- Carries a drone's motor on top and its speed controller underneath, inside a round pod.
- Datum: motor axis; -x points to the arm.
- Pod: ledge from radius 44 to 53.4, with eight M3 threads at radius 49, the first at 22.5 degrees, then every 45.
- Motor: 48 mm foot, four M4 on a 40 mm circle at 45 degrees. Its shaft and retaining ring, 21.5 mm across, reach through the plate.
- Controller: two M3 screws at y ±35. Its hot face, 18 x 56 along y, stays 1.2 mm away, with soft thermal pads at y ±21.
- Three 3 mm phase leads rise to the motor on the arm's side.
- 66 N thrust, 2.3 N m torque; air should pass through.
- 600 a year; outdoors, rain.

The plate is both bracket and heat sink, so I choose 2.5 mm 6061-T6. It is flat and is laser-cut in one go, then tapped.

At 106 mm across it drops into the ledge with 0.4 mm all round. The eight outer holes have clearance for the pod's screws. A 25 mm centre hole clears the shaft's retaining ring.

Four windows between radius 26 and 44 let air through and save weight. The webs between them are 18 mm wide and lie on the x and y axes. The two along y hold the controller's two M3 threads and lead its heat outward from the thermal pads, which press mainly on the ring inside the windows. Five turns of thread in 2.5 mm are enough for a light controller. The web toward the arm has a 12 mm hole for a grommet round the phase leads.

The motor's screws sit in the solid ring inside the windows.

The model, in build123d:

```python
"""Motor plate."""

import math
from build123d import *

CLEAR = {2.5: 2.9, 3: 3.4, 4: 4.5}  # clearance holes
PLATE_T = 2.5
PLATE_D = 106
PLATE_HOLE = 25
PLATE_SCREW_R, PLATE_SCREW_ANGLES = 49, [22.5 + 45 * k for k in range(8)]
PLATE_WINDOW = (26, 44, 18)  # from and to radius, web between two windows
GROMMET_X, GROMMET_HOLE = -34, 12
MOTOR_PCD = 40  # motor face: four M4 on 40
WINDOW_CORNER = 3.5
ESC_SCREWS = 70


def polar(radius, angle):
    return radius * math.cos(math.radians(angle)), radius * math.sin(math.radians(angle))


def circle_of(diameter, count=4, first=45):
    return [polar(diameter / 2, first + 360 * k / count) for k in range(count)]


def sectors(inner, outer, web, count, corner):
    """The windows of a spoked wheel; one spoke lies along x."""
    with BuildSketch() as windows:
        Circle(outer)
        Circle(inner, mode=Mode.SUBTRACT)
        with PolarLocations(outer / 2 + 1, count):
            Rectangle(outer + 2, web, mode=Mode.SUBTRACT)
        fillet(windows.vertices(), corner)
    return windows.sketch


PLATE_SCREWS = [polar(PLATE_SCREW_R, a) for a in PLATE_SCREW_ANGLES]
ESC_HOLES = [(0, ESC_SCREWS / 2), (0, -ESC_SCREWS / 2)]

with BuildPart() as plate:
    with BuildSketch():
        Circle(PLATE_D / 2)
        add(sectors(*PLATE_WINDOW, 4, WINDOW_CORNER), mode=Mode.SUBTRACT)
        for places, d in (([(0, 0)], PLATE_HOLE), (PLATE_SCREWS, CLEAR[3]), (circle_of(MOTOR_PCD), CLEAR[4]), ([(GROMMET_X, 0)], GROMMET_HOLE), (ESC_HOLES, 3)):
            with Locations(*places):
                Circle(d / 2, mode=Mode.SUBTRACT)
    extrude(amount=PLATE_T)

result = plate.part
```
